- Keeps a swinging drive module from sliding off the end of its fixed pivot shaft.
- The shaft end is 35 mm across with an M8 thread in its centre. It stands 0.2 mm proud of the bush flange that the washer retains.
- The bush flange is 47 mm outside. Its flat face begins at 38 mm diameter, and it swings ±5° against the washer.
- All this lies in a round recess of 48 mm. A sealing cap starts 11.8 mm beyond the shaft's end, and a hollow in its inner face, 44 mm across, gives 2 mm more. The M8 cap screw's head is 13 mm across and takes 8 mm of that.
- Axial load: 2 kN, the whole robot and its hoses hanging sideways from one pivot.
- Damp and salty if the cap leaks.
- 120 pieces a year.

A flat disc is enough, so it is laser-cut from 304 sheet and tumbled to take the burr off the face that rubs on the bush.

The diameter is 45 mm. That clears the recess by 1.5 mm all round and still covers the bush's flat from 38 to 45 mm: 440 mm² for 2 kN, or 4.5 MPa.

Thickness is squeezed from both sides. The cap leaves 11.8 + 2 − 8 = 5.8 mm under the screw's head. The bush pushes the washer away from the shaft, so only the screw's head holds it. The load acts about 14 mm outside the head's edge, which would bend a 3 mm disc to roughly 280 MPa, a third more than the 210 MPa at which 304 starts to yield. So the sheet is 5 mm thick: that brings the stress down to about 100 MPa and leaves 0.8 mm between head and cap.

The 9 mm hole is normal clearance for M8. The screw clamps the washer on the shaft, not on the bush, so the 0.2 mm of play remains and the module swings freely.

The model, in FreeCAD:

```python
"""Pivot washer."""

import FreeCAD as App
import Part
from FreeCAD import Vector

CLEARANCE = {3: 3.4, 4: 4.5, 5: 5.5, 6: 6.6, 8: 9, 10: 11}
PIVOT_WASHER_T = 5  # the bush pushes on its rim, and 3 would yield at the screw's head
TUBE_RECESS = 48


def make_pivot_washer():
    washer = Part.makeCylinder(TUBE_RECESS / 2 - 1.5, PIVOT_WASHER_T)
    hole = Part.makeCylinder(CLEARANCE[8] / 2, PIVOT_WASHER_T + 2, Vector(0, 0, -1))
    return washer.cut(hole)


result = make_pivot_washer()
Part.show(result)
```
